An operator switches a machine off at its cabinet door with this handle, and maintenance staff padlock it there. From off, with the grip pointing right, it turns 90° clockwise. Heights count from the door; angles run anticlockwise from the right.

- **Shaft:** a blade 7.6 mm wide, from 3.8 mm left to 11.2 mm right of the axis, flat for 9 mm and ending at 29 mm. It takes a 2.2 x 9.5 mm screw 8.8 mm right of the axis. Torque reaches an estimated 5.4 N m if a contact welds.
- **Front plate:** its face is at 8 mm. A slot 2 mm deep, at radii 17.25 to 21.75 mm, runs from 53° to -53°; its ends must stop 5 N m.
- **Collar:** fixed, radii 24.5 to 27.3 mm, 22 mm high. Eyes about 8.7 mm wide, up to 19 mm high, stand at 55°, 175° and 295°. Three 8 mm shackles must pass at off, but not even a 4 mm one from 12° onward.
- **Off mark:** 5.4 mm wide, 15.5 mm left and 3.4 mm up; the on mark lies 90° clockwise. Show one at a time.
- **Room:** 75 x 75 mm, 40 mm high.

Yearly need: 200,000, hosed down.

Padlocking shapes this handle more than turning does. The collar runs in a groove between an inner cup and an outer ring, and three holes meet its eyes at off. The cup's floor ends at 10.5 mm, which leaves 8.5 mm of height for an 8 mm shackle. At 12° the openings overlap by only 8.7 - 24 x 0.21 = 3.7 mm, so a 4 mm shackle stays out. At on they stand 30° apart.

- **Grip:** hollow, with side walls of at least 2.2 mm, it slips over the blade. At 5.4 N m the blade's 9 mm flats press with 5400 / 6 = 900 N, a peak near 19 MPa. A pad at 29 mm takes the screw.
- **Stop:** a lug under the floor, 16° wide, fills what 90° of travel leaves of the slot. At 5 N m it bears with 256 N on 5.6 mm², or 46 MPa.
- **Window:** 13.4 mm wide, it shows the whole off ring.

PA6-GF30 should carry these loads, which tests must show. The handle is injection moulded, and the shackle ways through the ring are open to the rear, so the core forms them without slides.

The model, in CadQuery:

```python
"""Handle."""

import cadquery as cq

DRAFT = 0.5
SHACKLE_W, SHACKLE_TOP, SHACKLE_LEAN, SHACKLE_ANGLE, SHACKLES = 8.6, 20, 0.15, 55, 3  # for padlocks of 4 to 8
FLOOR_BACK, FLOOR_H, CUP_R, CUP_OUT = 8.3, 10.5, 22.3, 24
RING_R, RING_BACK, RING_H, RING_FLAT = 31.4, 16, 25, 28.7
GROOVE_R, GROOVE_H = 27.7, 22.5  # room for the collar
SCALLOP_R, SCALLOP_AT, SCALLOPS = 13, 42.4, 8
GRIP_TAIL, GRIP_TIP, GRIP_W, GRIP_BACK, GRIP_H, GRIP_WALL = -6.5, 33.5, 12.8, 14.5, 34, 2.2
WINDOW_R, WINDOW_IN, WINDOW_W = 19.6, 10.5, 13.4
SCREW_X, SCREW_SEAT = 8.8, 30.8
STOP_AT, STOP_ARC, STOP_R, STOP_W, STOP_H = 45, 16, 19.5, 3.5, 1.9  # lug under the floor
BLADE_W = 7.6
BLADE_H = 29


def level(z):
    return cq.Workplane("XY", origin=(0, 0, z))


def facing_down(z):
    return cq.Workplane(cq.Plane(origin=(0, 0, z), xDir=(1, 0, 0), normal=(0, 0, -1)))


def both_sides(half):
    """A closed outline from its right half."""
    return half + [(-x, y) for x, y in reversed(half)]


def shackle_ways(bottom, top, inside, outside):
    """Three radial ways for padlocks, between two radii. They widen from their round top toward the bottom."""
    way = (
        cq.Workplane("YZ")
        .polyline(both_sides([(SHACKLE_W / 2 + SHACKLE_LEAN, bottom), (SHACKLE_W / 2 - SHACKLE_LEAN, top)]))
        .close()
        .extrude(outside + 1)
        .faces(">Z")
        .edges("|X")
        .fillet(3)
        .intersect(cq.Workplane("XY").circle(outside).circle(inside).extrude(GRIP_H))
    )
    ways = cq.Workplane("XY")
    for k in range(SHACKLES):
        ways = ways.union(way.rotate((0, 0, 0), (0, 0, 1), SHACKLE_ANGLE + k * 360 / SHACKLES))
    return ways


HANDLE_WAYS = (FLOOR_BACK, SHACKLE_TOP, CUP_R, RING_R + 1)

handle = (
    cq.Workplane("XZ")
    .polyline([
        (0, FLOOR_BACK), (CUP_OUT + 1, FLOOR_BACK), (CUP_OUT + 1, RING_BACK), (RING_R, RING_BACK), (RING_R - 0.5, RING_H - 1.3),
        (RING_FLAT, RING_H), (CUP_R + 0.5, RING_H), (CUP_R, FLOOR_H), (0, FLOOR_H),
    ])
    .close()
    .revolve(360, (0, 0, 0), (0, 1, 0))
    .edges("%CIRCLE and >Z")
    .fillet(1.5)
    .edges(cq.selectors.RadiusNthSelector(-2))
    .fillet(0.5)
)

# finger scallops; the grip stands in the place of the first
scallops = (
    facing_down(RING_H)
    .polarArray(SCALLOP_AT, 360 / SCALLOPS, 360 / SCALLOPS, SCALLOPS - 1, fill=False)
    .circle(SCALLOP_R + 0.3)
    .extrude(RING_H - RING_BACK + 1, taper=2)
)
handle = handle.cut(scallops)

grip = (
    level(FLOOR_H)
    .center((GRIP_TAIL + GRIP_TIP) / 2, 0)
    .rect(GRIP_TIP - GRIP_TAIL, GRIP_W)
    .extrude(GRIP_H - FLOOR_H, taper=1.2)
    .faces(">Z")
    .edges("<X")
    .chamfer(2.4)
)
grip = grip.edges().filter(lambda e: e.Center().x > 0 and e.Center().z > FLOOR_H + 1).fillet(0.6)
handle = handle.union(grip)

# groove for the collar
groove = (
    cq.Workplane("XZ")
    .polyline([
        (CUP_OUT, FLOOR_BACK), (GRIP_TIP + 2, FLOOR_BACK), (GRIP_TIP + 2, GRIP_BACK), (GROOVE_R, GRIP_BACK),
        (GROOVE_R - 0.2, GROOVE_H), (CUP_OUT + 0.3, GROOVE_H),
    ])
    .close()
    .revolve(360, (0, 0, 0), (0, 1, 0))
)
handle = handle.cut(groove)

# the hollow grip takes the shaft's blade
for start, length in (
    (-BLADE_W / 2 - 0.2, CUP_R + BLADE_W / 2),
    (CUP_OUT + 0.5, GRIP_TIP - GRIP_WALL - CUP_OUT - 0.5),
):
    hollow = (
        level(FLOOR_BACK)
        .center(start + length / 2, 0)
        .rect(length - 2, BLADE_W + 0.2 - 2)
        .offset2D(1)
        .extrude(GRIP_H - GRIP_WALL - FLOOR_BACK, taper=DRAFT)
    )
    handle = handle.cut(hollow)

handle = handle.union(
    level(BLADE_H)
    .center(SCREW_X, 0)
    .box(BLADE_W, BLADE_W + 1, GRIP_H - BLADE_H - 1, centered=(True, True, False))
)
handle = (
    handle.copyWorkplane(level(GRIP_H))
    .pushPoints([(SCREW_X, 0)])
    .cboreHole(2 * 1.25, 2 * 2.3, GRIP_H - SCREW_SEAT)
)

window = (
    level(FLOOR_BACK)
    .circle(WINDOW_R)
    .extrude(FLOOR_H - FLOOR_BACK)
    .intersect(
        level(FLOOR_BACK)
        .center(-(WINDOW_R + 1 + WINDOW_IN) / 2, 0)
        .rect(WINDOW_R + 1 - WINDOW_IN, WINDOW_W)
        .extrude(FLOOR_H - FLOOR_BACK)
    )
    .edges("|Z")
    .fillet(1)
)
handle = handle.cut(window)

# closed by the floor's edge; the outer wall is open to the back, as slides can't stand at 120 degrees
handle = handle.cut(shackle_ways(*HANDLE_WAYS))

# stop lug
stop = (
    cq.Workplane("XZ")
    .moveTo(STOP_R, FLOOR_BACK - STOP_H / 2)
    .rect(STOP_W, STOP_H)
    .revolve(STOP_ARC, (0, 0, 0), (0, 1, 0))
    .rotate((0, 0, 0), (0, 0, 1), STOP_AT - STOP_ARC / 2)
)
handle = handle.union(stop)

result = handle
```
